Needed: the cross beam of a dispensing machine, 300 a year, within 600 mm of width. Datum: mid-length, mid-height and the plane on which the guide rails lie.

Two 12 mm rails, 510 mm long with M3 screws every 25 mm, lie 25 mm above and below the middle; their blocks are 27 mm wide. Between them a 15 mm belt, centred 2 mm in front, joins a pulley 250 mm left and an idler 233 mm right, adjustable by ±3 mm. The pulley's motor is 56.4 mm square and reaches from 19 to 75 mm behind. Motor and idler are carried by 6 mm plates on two M5 screws each, 225 and 275 mm left, and 197 and 213 mm right. A home sensor sits 265 mm left, 27 mm up.

Columns stand under both ends at ±282, with M6 screws 14 mm in front and 52 mm behind, and leads rising 19 mm behind. A drag chain's leads leave at the top, 178 mm left and 32 mm behind. The chain's foot takes two M3 screws in the top, 121.5 mm left, 20.5 and 43.5 mm behind. A 6 mm air hose enters at the rear, 240 mm right and 22 mm down. A cover, flush 26 mm in front, stands on blocks at ±290. End plates close the beam. The head hangs 68 N, 142 mm in front; its tip is 232 mm below the middle.

The beam is a 6063-T6 extrusion, 85 x 105 mm and 592 mm long, with 3 mm outer walls. Blocks at ±25 mm span 77 mm, which sets the 79 mm inside height. The depth adds up from 26 mm for the cover, 75 mm to the motor's rear, 1 mm of air and the wall.

A 5 mm web carries the rails, with a trough 8 mm deep for the belt. After sawing, both seats and a 1.5 mm shoulder are milled in one setting; the leading rail is pressed against that shoulder.

The front is open for the carriage, so the closed rear chamber resists twist. At mid-span, 68 N x 142 mm = 9.7 N m moves the tip by about 0.01 mm, wall openings neglected. Counting only the top and bottom walls, 100 N sags the beam by about 0.005 mm.

The chamber also carries leads and air. Its rear has an opening behind the motor, and holes in the top wall admit the key for the column screws. Screw ports take the end plates.

The model, in CadQuery:

```python
"""Beam. From the brief's datum, x (u) runs to the left, y (v) down and z (w) to the front."""

import cadquery as cq

PITCH = {3: 0.5, 4: 0.7, 5: 0.8, 6: 1, 8: 1.25}
CLEAR = {3: 3.4, 4: 4.5, 5: 5.5, 6: 6.6}
HALF_W = 300
WALL = 3
SIDE_W = 36
SIDE_X = HALF_W - SIDE_W / 2
CABLE_WAY = 20
CABLE_WAY_Y = 45
RAIL_L = 510
RAIL_W = 12
RAIL_V = 25
RAIL_PITCH = 25
DATUM_V, DATUM_H = RAIL_V + RAIL_W / 2, 1.5  # the shoulder that the leading rail is set against, milled with both seats
SEAT_T, TROUGH_HALF, TROUGH_WALL, TROUGH_DEEP = 5, 18, 4, 8
BED_LOW = -TROUGH_DEEP - SEAT_T
MOTOR_U, IDLER_U, PULLEY_WAY = 250, -233, 30
MOTOR_PLATE_SCREWS = 50
TENSIONER_SCREWS = [20, 36]
TENSION_PLAY = 6
SENSOR_U = 265
SENSOR_V = -27
SENSOR_SCREWS = 6.6
SENSOR_LEAD = (280, -30.5)
COLUMN_PORTS = [12, 78]
BEAM_H, BEAM_D, BEAM_END_T, X_SEAT_Y = 85, 105, 4, 26
BEAM_HALF = HALF_W - BEAM_END_T
BEAM_BACK = X_SEAT_Y - BEAM_D
BEAM_PORT_V, BEAM_PORT_W = 36.5, [-38, -73]
HATCH_WAY = (68, 61)
HATCH_SCREWS = (80, 44)
COVER_T = 3
COVER_BLOCK = (12, 61, X_SEAT_Y - COVER_T)
COVER_BLOCK_V = 25
COVER_BLOCK_U = BEAM_HALF - COVER_BLOCK[0] / 2
LINK = 25
CHAIN_AT = (-134, 58)
LINK_SCREWS, CHAIN_WAY, CHAIN_WAY_U, AIR_WAY = 23, (34, 32), 178, (-240, 22)
BOTH = (-1, 1)


def mirrored(points):
    return points + [(-a, b) for a, b in reversed(points)]


def screw_port(body, a, b, angle, m):
    """Open screw port of an extrusion, at the tap's core size; the angle is the direction of the slit."""
    port = cq.Workplane("YZ", origin=(0, a, b)).transformed(rotate=(0, 0, angle))
    boss = port.circle(m / 2 + 2.3).extrude(BEAM_HALF, both=True)
    core = port.circle((m - PITCH[m]) / 2).extrude(BEAM_HALF, both=True)
    slit = port.rect(m / 2 + 2.4, 0.4 * m, centered=(False, True)).extrude(BEAM_HALF, both=True)
    return body.union(boss).cut(core).cut(slit)


def grid(xs, ys):
    """Every point that the given values make."""
    xs, ys = [s if isinstance(s, list) else [s] for s in (xs, ys)]
    return [(x, y) for x in xs for y in ys]


def pair(apart, middle=0):
    return [middle - apart / 2, middle + apart / 2]


def row(count, pitch, middle=0):
    return [middle + (k - (count - 1) / 2) * pitch for k in range(count)]


RAIL_HOLES = row(RAIL_L // RAIL_PITCH + 1, RAIL_PITCH)

half, wall = BEAM_H / 2, TROUGH_HALF + TROUGH_WALL
room = half - WALL
column_w = [X_SEAT_Y - y for y in COLUMN_PORTS]

web = cq.Workplane("XY")
trough = cq.Workplane("XY", origin=(0, 0, -TROUGH_DEEP))
back = cq.Workplane("XY", origin=(0, 0, BEAM_BACK))
lower_side = cq.Workplane("XZ", origin=(0, half, 0))
upper_side = cq.Workplane("XZ", origin=(0, -half, 0))

# The extrusion
beam = (
    cq.Workplane("YZ")
    .polyline([
        (-half, BEAM_BACK), (half, BEAM_BACK), (half, X_SEAT_Y), (room, X_SEAT_Y),
        (room, DATUM_H), (DATUM_V, DATUM_H), (DATUM_V, 0), (TROUGH_HALF, 0),
        (TROUGH_HALF, -TROUGH_DEEP), (-TROUGH_HALF, -TROUGH_DEEP), (-TROUGH_HALF, 0),
        (-room, 0), (-room, X_SEAT_Y), (-half, X_SEAT_Y),
    ])
    .close()
    .polyline(mirrored([(room, BEAM_BACK + WALL), (room, -SEAT_T), (wall, -SEAT_T), (wall, BED_LOW)]))
    .close()
    .extrude(BEAM_HALF, both=True)
)
for s in BOTH:
    for w, lean in zip(BEAM_PORT_W, (90, 45)):
        beam = screw_port(beam, s * BEAM_PORT_V, w, 90 + s * lean, 4)

# What the rails, the belt drive and the home sensor need in the web
beam = (
    beam.copyWorkplane(web)
    .pushPoints(grid(RAIL_HOLES, pair(2 * RAIL_V)) + grid(SENSOR_U, pair(SENSOR_SCREWS, SENSOR_V)))
    .circle(3 / 2)
    .cutBlind(-SEAT_T)
    .copyWorkplane(web)
    .pushPoints([SENSOR_LEAD])
    .circle(5.5 / 2)
    .cutBlind(-SEAT_T)
    .copyWorkplane(trough)
    .pushPoints([(MOTOR_U, 0)])
    .circle(PULLEY_WAY / 2)
    .cutBlind(-SEAT_T)
    .copyWorkplane(trough)
    .pushPoints(grid(pair(MOTOR_PLATE_SCREWS, MOTOR_U), 0))
    .circle(CLEAR[5] / 2)
    .cutBlind(-SEAT_T)
    .copyWorkplane(trough)
    .pushPoints([(IDLER_U, 0)])
    .slot2D(11 + TENSION_PLAY, 11)
    .cutBlind(-SEAT_T)
    .copyWorkplane(trough)
    .pushPoints([(IDLER_U + u, 0) for u in TENSIONER_SCREWS])
    .slot2D(CLEAR[5] + TENSION_PLAY, CLEAR[5])
    .cutBlind(-SEAT_T)
)

# Cover blocks and end plates
beam = (
    beam.copyWorkplane(web)
    .pushPoints(grid(pair(2 * COVER_BLOCK_U), pair(2 * COVER_BLOCK_V)))
    .circle(4 / 2)
    .cutBlind(-SEAT_T)
)
for s in BOTH:
    beam = (
        beam.copyWorkplane(cq.Workplane("YZ", origin=(s * BEAM_HALF, 0, 0)))
        .pushPoints(grid(pair(2 * BEAM_PORT_V), BEAM_PORT_W))
        .circle(4 / 2)
        .cutBlind(-s * 11)
    )

# Columns
beam = (
    beam.copyWorkplane(lower_side)
    .pushPoints(grid(pair(2 * SIDE_X), column_w))
    .circle(CLEAR[6] / 2)
    .cutBlind(WALL)
    .copyWorkplane(lower_side)
    .pushPoints(grid(pair(2 * SIDE_X), X_SEAT_Y - CABLE_WAY_Y))
    .circle(CABLE_WAY / 2)
    .cutBlind(WALL)
    .copyWorkplane(upper_side)
    .pushPoints(grid(pair(2 * SIDE_X), column_w))
    .circle(8.5 / 2)  # way in for the key
    .cutBlind(-WALL)
)

# Cable chain
chain_way = (
    cq.Workplane("XY", origin=(CHAIN_WAY_U, -half, X_SEAT_Y - CHAIN_AT[1]))
    .box(CHAIN_WAY[0], 11, CHAIN_WAY[1], centered=(True, False, True))
    .edges("|Y")
    .fillet(6)
)
beam = (
    beam.cut(chain_way)
    .copyWorkplane(upper_side)
    .pushPoints(grid(-CHAIN_AT[0] - LINK / 2, pair(LINK_SCREWS, X_SEAT_Y - CHAIN_AT[1])))
    .circle(3 / 2)
    .cutBlind(-WALL)
)

# Hatch and air way in the back
hatch_way = (
    cq.Workplane("XY", origin=(MOTOR_U, 0, BEAM_BACK))
    .box(*HATCH_WAY, WALL, centered=(True, True, False))
    .edges("|Z")
    .fillet(4.5)
)
beam = (
    beam.cut(hatch_way)
    .copyWorkplane(back)
    .pushPoints([AIR_WAY])
    .circle(8.5 / 2)
    .cutBlind(WALL)
    .copyWorkplane(back)
    .pushPoints(grid(pair(HATCH_SCREWS[0], MOTOR_U), pair(HATCH_SCREWS[1])))
    .circle(3 / 2)
    .cutBlind(WALL)
)

result = beam
```
